For cars that steer with two rods, a servo horn must offer pull points on three sides, 90 degrees apart, at 12.3 and 17 mm from the shaft's axis, each a 2.5 mm hole for a ball stud. It pushes by hand onto a plastic spline of 25 teeth, 5.9 mm over the tips, 5.4 mm at the roots and 3.7 mm long. A 2.6 x 6 mm screw with a head 4.8 mm across and 1.5 mm high holds it, and should not stand in the rods' way. The shaft gives up to 0.37 N·m, which is 30 N at the inner holes. The fixed housing round the shaft ends 0.6 mm below the spline. One goes into each of 300,000 bags a year.

Nylon is tough enough for knocks in a model car, and one moulding gives spline, arms and holes. The plate is 3 mm thick with arms 11.6 mm wide. Even with the whole torque at the root of one arm, bending is 370/(3 x 11.6²/6) = 5.5 MPa.

A hub 9.8 mm across and 2.7 mm high carries the socket. It is 3.4 mm deep, so with the spline at its floor the hub stays 0.9 mm above the housing. The socket is 0.035 mm smaller than the spline, for a push fit without slack.

A 0.8 mm floor lies between spline and screw head. The head sits in a well 1.5 mm deep and ends flush with the plate.

One arm has a boss on its outer face that makes its holes 6 mm deep, to give the studs more hold. The mould parts at the plate's flat face.

The model, in CadQuery:

```python
"""T horn, drawn upside down: the shaft's axis is z, the plate's outer face lies at z = 0 and the hub points up; in use the hub points down to the housing."""

import math
import cadquery as cq

DRAFT = 0.5
LEAD_IN = 0.3
SHAFT_D = 6
SPLINE_TEETH = 25
SPLINE_D = 5.9
SPLINE_ROOT_D = 5.4
SPLINE_GRIP = 0.035
HORN_T, HORN_HOLE_D, HORN_EDGE_R, SOCKET_DEPTH, HORN_FLOOR = 3, 2.5, 0.25, 3.4, 0.8
HORN_SCREW_HOLE_D, HORN_SEAT_D, LINK_BOSS_H = 3, 5.8, 3
T_ARM_W, T_HOLES, T_REACH, T_HUB_D, T_HUB_H, T_HUB_ROOT_R, T_BOSS_W = 11.6, (12.3, 17), 20.6, 9.8, 2.7, 0.4, 6.6
EJECTOR_D, EJECTOR_DEPTH, EJECTOR_AT, EJECTOR_INNER = 3, 0.06, (15.2, 3.4), 7.6


def polar(radius, degrees):
    angle = math.radians(degrees)
    return cq.Vector(radius * math.cos(angle), radius * math.sin(angle), 0)


def drafted(outline, start_z, end_z, angle=DRAFT):
    """Prism of a counterclockwise polygon that narrows from start_z toward end_z by the draft angle, with sharp corners."""
    inset = abs(end_z - start_z) * math.tan(math.radians(angle))
    count = len(outline)
    normals = []
    for i in range(count):
        along = (outline[(i + 1) % count] - outline[i]).normalized()
        normals.append(cq.Vector(-along.y, along.x, 0))
    start, end = [], []
    for i, point in enumerate(outline):
        before, after = normals[i - 1], normals[i]
        corner = point + (before + after) * (inset / (1 + before.dot(after)))
        start.append(cq.Vector(point.x, point.y, start_z))
        end.append(cq.Vector(corner.x, corner.y, end_z))
    loops = [start, end]
    for i in range(count):
        j = (i + 1) % count
        loops.append([start[i], start[j], end[j], end[i]])
    faces = [cq.Face.makeFromWires(cq.Wire.makePolygon(loop, close=True)) for loop in loops]
    return cq.Workplane(obj=cq.Solid.makeSolid(cq.Shell.makeShell(faces)))


def spline_outline(grip=0):
    step = 360 / SPLINE_TEETH
    tooth = [(SPLINE_ROOT_D, -0.4), (SPLINE_D, -0.15), (SPLINE_D, 0.15), (SPLINE_ROOT_D, 0.4)]
    return [polar((d - grip) / 2, (k + at) * step) for k in range(SPLINE_TEETH) for d, at in tooth]


def turned(*points):
    """A solid of revolution about the z axis, from (radius, z) points."""
    return cq.Workplane("XZ").polyline(points).close().revolve(360, (0, 0, 0), (0, 1, 0))


def cut_horn_bore(horn, hub_top):
    """Socket for the Futaba-type 25-tooth spline, screw hole and seat of the screw's head."""
    floor = hub_top - SOCKET_DEPTH
    seat = floor - HORN_FLOOR
    return (
        horn
        .cut(drafted(spline_outline(SPLINE_GRIP), hub_top, floor))
        .cut(turned((0, hub_top), (SHAFT_D / 2 + 0.1, hub_top), (SPLINE_ROOT_D / 2 - 0.1, hub_top - 0.5), (0, hub_top - 0.5)))
        .cut(turned((0, floor), (HORN_SCREW_HOLE_D / 2, floor), (HORN_SCREW_HOLE_D / 2, seat + LEAD_IN), (HORN_SCREW_HOLE_D / 2 + LEAD_IN, seat),
                    (HORN_SEAT_D / 2 - 0.1, seat), (HORN_SEAT_D / 2, 0), (0, 0)))
    )


def make_t_horn():
    boss_end = T_REACH - T_BOSS_W / 2 - 0.1
    stem = (
        cq.Workplane("XY")
        .moveTo(T_ARM_W / 2, 0)
        .lineTo(T_ARM_W / 2, T_REACH - T_ARM_W / 2)
        .threePointArc((0, T_REACH), (-T_ARM_W / 2, T_REACH - T_ARM_W / 2))
        .lineTo(-T_ARM_W / 2, 0)
        .close()
        .extrude(HORN_T, taper=1)
    )
    horn = cq.Workplane("XY").slot2D(2 * T_REACH, T_ARM_W).extrude(HORN_T, taper=1).union(stem)
    horn = horn.faces(">Z").edges().fillet(HORN_EDGE_R)

    hub = cq.Workplane("XY", origin=(0, 0, HORN_T)).circle(T_HUB_D / 2).extrude(T_HUB_H, taper=1)
    horn = horn.union(hub)
    horn = horn.edges(cq.selectors.NearestToPointSelector((0, 0, HORN_T))).fillet(T_HUB_ROOT_R)
    horn = horn.faces(">Z").edges().fillet(HORN_EDGE_R)

    boss = (
        cq.Workplane("XY")
        .center((T_HOLES[0] + boss_end) / 2, 0)
        .slot2D(boss_end - T_HOLES[0] + T_BOSS_W, T_BOSS_W)
        .extrude(-LINK_BOSS_H, taper=1)
    )
    horn = cut_horn_bore(horn.union(boss), HORN_T + T_HUB_H)

    holes = (
        cq.Workplane("XY", origin=(0, 0, -LINK_BOSS_H - 1))
        .pushPoints([polar(r, angle).toTuple()[:2] for r in T_HOLES for angle in (0, 90, 180)])
        .circle(HORN_HOLE_D / 2)
        .extrude(LINK_BOSS_H + HORN_T + 2)
    )
    horn = horn.cut(holes)

    # ejector marks
    out, side = EJECTOR_AT
    marks = (
        cq.Workplane("XY", origin=(0, 0, HORN_T))
        .pushPoints([(out, -side), (out, side), (side, out), (-side, out), (-out, side), (-out, -side),
                     (-EJECTOR_INNER, 0), (EJECTOR_INNER, 0)])
        .circle(EJECTOR_D / 2)
        .extrude(-EJECTOR_DEPTH)
    )
    return horn.cut(marks)


result = make_t_horn()
```
